- A transport vehicle's rear caster hangs from this part, which stands out from the flank of a suspension arm.
- Datum: the caster's swivel axis, at the top face of its mounting plate.
- Caster plate: 80 mm across the vehicle, 100 mm along it, with 9 mm holes at 60 x 80 mm.
- Caster wheels: they trail the swivel axis by 32 mm, so they stand behind it when the vehicle runs ahead.
- Arm: 12.7 mm structural steel S235. Its flat flank stands 42 mm outboard of the axis and ends 2 mm behind it. It reaches from 16 mm below the datum to 14 mm above at that end, and to 41 mm above from 21 mm ahead of the axis forward.
- Load: a shock of about 4.3 kN upward when the loaded vehicle hits a 10 mm sill (an estimate).
- Wet floors, indoor use; 40 pieces a year.

This is a short cantilever, and its joint to the arm decides it. The arm ends 2 mm behind the axis, so only about 51 mm of the shelf's edge can be welded.

The shock bends that joint with 4.3 kN x 42 mm = 181 N m. A 9.53 mm plate has 51 x 9.53² / 6 = 772 mm³ there, which would give 234 MPa.

The shock also twists the joint. When the vehicle runs ahead, the wheels stand 32 mm behind the axis, and so 55.5 mm behind the seam's middle: 4.3 kN x 55.5 mm = 239 N m. Against 0.294 x 51 x 9.53² = 1362 mm³ that would be 175 MPa of shear, and with the bending √(234² + 3 x 175²) = 383 MPa. Such a plate would yield even in S355, 8% over its 355 MPa, so the shelf is 12.7 mm thick. Bending then gives 132 MPa and twist 103 MPa, together 222 MPa. S235 would be almost at yield from that, so the shelf is S355. That is a factor of 1.6 in the shelf, and still below yield in the arm's S235.

The outline is 84 x 102 mm, just larger than the caster's plate, which is backed all over. The inner corners are rounded to 8 mm, and those at the weld only to 2 mm, to keep the seam long. Four 8 mm holes take pressed M8 studs 30 mm long; 25 mm ones would end inside the caster's locking nuts. They are drilled after welding, so that distortion doesn't shift them. The blank itself is flat and laser-cut.

The model, in FreeCAD:

```python
"""Caster shelf. MAG-welded to the inside of the arm's tail, bevelled and right through: a fillet above, and flush below, where the caster's plate lies.
x points outward from the caster's swivel."""

import FreeCAD as App
import Part
from FreeCAD import Vector


def pairs(x, y):
    """The four corners of a centred hole pattern."""
    return [(i * x, j * y) for i in (-1, 1) for j in (-1, 1)]


REAR_CASTER_X = 155
CASTER_BOLTS = pairs(30, 40)  # the usual 80 x 60 hole pattern of a caster plate

ARM_X = 197
CASTER_SHELF_L = 102
T_CASTER_SHELF = 12.7  # a sill's shock twists the joint to the arm as well as bending it, and 9.53 would yield

half, edge = CASTER_SHELF_L / 2, ARM_X - REAR_CASTER_X
shelf = Part.makeBox(2 * edge, CASTER_SHELF_L, T_CASTER_SHELF, Vector(-edge, -half, 0))
for x, radius in ((-edge, 8), (edge, 2)):
    corners = [e for e in shelf.Edges
               if abs(e.CenterOfMass.x - x) < 0.01 and abs(e.CenterOfMass.z - T_CASTER_SHELF / 2) < 0.01]
    shelf = shelf.makeFillet(radius, corners)

for x, y in CASTER_BOLTS:
    shelf = shelf.cut(Part.makeCylinder(8 / 2, T_CASTER_SHELF + 2, Vector(x, y, -1)))

result = shelf
Part.show(result)
```
